The last gear in a push toy's drive turns a flywheel by friction, so that the flywheel can run on when the wheels stop dead. Distances are from the flywheel's flat face, which is 16 mm across.
- It runs loose on the flywheel's 2 mm steel shaft.
- The driving wheel has 39 teeth of module 0.5, unshifted, with a 20° pressure angle. It is 12.48 mm away and lies between 1.5 and 3.3 mm from the face.
- The pinion turns 3.9 times as fast as that wheel, up to 17,800 rpm.
- A spring, 2.8 mm outside, presses the pinion on the face with 2.5 N when 2.3 mm long. Its far end rests on a collar 5.85 mm from the face.
- It should slip at about 2.5 N mm, after years of play as on the first day.
- 200,000 a year.

Ten teeth of module 0.5 give the 3.9 : 1, and a shift of 0.45 keeps their roots thick round the 2.1 mm bore.

The slip torque depends on where the pinion rubs. I give it a flange 9 mm across and relieve the middle by 0.1 mm out to 6 mm, so that only the outer ring touches, at a mean radius of 3.8 mm. A full face would rub at about 3.1 mm, and that radius would wander as it wore. With friction near 0.2 there and at the spring's end, 2.5 N × 0.2 × (3.8 + 1.25) mm = 2.5 N mm. The friction value is to be tested.

The flange is 0.95 mm thick, which leaves 0.55 mm to the driving wheel. The pinion ends at 3.55 mm, so the spring has its 2.3 mm. I mould it in acetal, gated on the flange's edge to keep the rubbing face clean.

The part in FreeCAD (millimetres):

```python
"""Flywheel pinion. Its flange is the slip clutch, and bears on the flywheel with its rim only."""

import FreeCAD as App
import Part
from FreeCAD import Vector
from math import acos, cos, pi, radians, sin, tan

DRAFT = 0.7
FLYWHEEL_PINION = (0.5, 10, 0.45, 6.35)
PRESSURE_ANGLE, TOOTH_THINNING, ROOT_CLEARANCE, ROOT_ROUND = 20, 0.06, 0.25, 0.3
RUNNING_PLAY = 0.1
SHAFT_D = 2
PINION_L = 3.55
FLANGE_D = 9
FLANGE_T = 0.85
FLANGE_RELIEF_D = 6


def slope(angle):
    return tan(radians(angle))


def peg(d, z0, z1, at=(0, 0), angle=DRAFT):
    """A round boss or core pin of diameter d at z0, which narrows on its way to z1."""
    height = abs(z1 - z0)
    return Part.makeCone(d / 2, d / 2 - height * slope(angle), height, Vector(*at, z0), Vector(0, 0, z1 - z0))


def bore(d, z0, z1, at=(0, 0)):
    return Part.makeCylinder(d / 2, z1 - z0, Vector(*at, z0))


def root_radius(gear):
    module, teeth, shift, _ = gear
    return module * (teeth / 2 + shift - 1) - ROOT_CLEARANCE


def toothed(gear):
    """The face of an involute spur gear with fully rounded roots, and a tooth on its x axis."""
    module, teeth, shift, tip_d = gear
    pitch, alpha = module * teeth / 2, radians(PRESSURE_ANGLE)
    base, root = pitch * cos(alpha), root_radius(gear)
    foot = root + ROOT_ROUND * module

    def involute(r):
        return tan(acos(base / r)) - acos(base / r)

    def half(r):
        thickness = module * (pi / 2 + 2 * shift * tan(alpha)) - TOOTH_THINNING
        return thickness / (2 * pitch) + involute(pitch) - involute(max(r, base))

    def spline(points):
        curve = Part.BSplineCurve()
        curve.interpolate(points)
        return curve.toShape()

    radii = [foot + (tip_d / 2 - foot) * k / 5 for k in range(6)]
    edges = []
    for k in range(teeth):
        def at(r, angle):
            a = angle + 2 * pi * k / teeth
            return Vector(r * cos(a), r * sin(a), 0)

        rising = [at(r, -half(r)) for r in radii]
        falling = [at(r, half(r)) for r in reversed(radii)]
        gap = [falling[-1], at(root, pi / teeth), at(foot, 2 * pi / teeth - half(foot))]
        edges += [
            spline(rising),
            Part.LineSegment(rising[-1], falling[0]).toShape(),
            spline(falling),
            Part.Arc(*gap).toShape(),
        ]
    return Part.Face(Part.Wire(edges))


part = bore(FLANGE_D, 0, FLANGE_T + 0.1)
part = part.fuse(toothed(FLYWHEEL_PINION).extrude(Vector(0, 0, PINION_L))).removeSplitter()
part = part.cut(bore(SHAFT_D + RUNNING_PLAY, 0, PINION_L))
part = part.cut(peg(FLANGE_RELIEF_D, 0, 0.1, angle=45))

result = part.removeSplitter()
Part.show(result)
```
